- Floor and roof of a small hood that shields two ultrasonic ranging modules on a robot's head. The same piece should do for both.
- Datum: the head's centre; −y is forward.
- The modules' fronts are centred at (±26, −3.5) and turned outward by 15°. Each has two 16 mm transducers 23 mm apart on a 43 mm wide board, and reaches 15.4 mm back from its front.
- Four round standoffs, 5.5 mm across and M3-tapped, join the two pieces at (±10.2, 13.3) and (±32, 17). A 72 mm wide riser sits under the lower one, on the same screws.
- The modules' front panels and small dividers are cemented to the lower piece.
- The only loads are handling and light bumps. It should look black and finished without painting. 40 a year.

Black acrylic sheet, 3 mm thick, is finished as it comes, takes cement and laser cuts cleanly. At 40 a year that means no tooling and no painting.

The outline is 100 mm wide, which covers both turned modules. The front is a single arc from 1.5 mm behind the datum at the corners to 10 mm ahead of it in the middle. It follows the two modules' angles and keeps the edge about 1 to 3.5 mm ahead of the transducers, so a bump meets the plate first.

The back is straight at 21.3 mm, behind the boards and the standoffs.

Four 3.4 mm holes pass the M3 screws. The plate is symmetrical about the centre line and has no countersinks, so one drawing serves as floor and roof.

CAD program (CadQuery, mm):

```python
"""Hood plate."""

import cadquery as cq

M3_CLEAR = 3.4
ACRYLIC_T = 3
HOOD_W, HOOD_NOSE, HOOD_CORNER, HOOD_BACK = 100, -10, 1.5, 21.3
HOOD_SCREWS = [(s * x, y) for s in (1, -1) for x, y in ((10.2, 13.3), (32, 17))]

result = (
    cq.Workplane("XY")
    .moveTo(HOOD_W / 2, HOOD_CORNER)
    .lineTo(HOOD_W / 2, HOOD_BACK)
    .lineTo(-HOOD_W / 2, HOOD_BACK)
    .lineTo(-HOOD_W / 2, HOOD_CORNER)
    .threePointArc((0, HOOD_NOSE), (HOOD_W / 2, HOOD_CORNER))
    .close()
    .pushPoints(HOOD_SCREWS)
    .circle(M3_CLEAR / 2)
    .extrude(ACRYLIC_T)
)
```
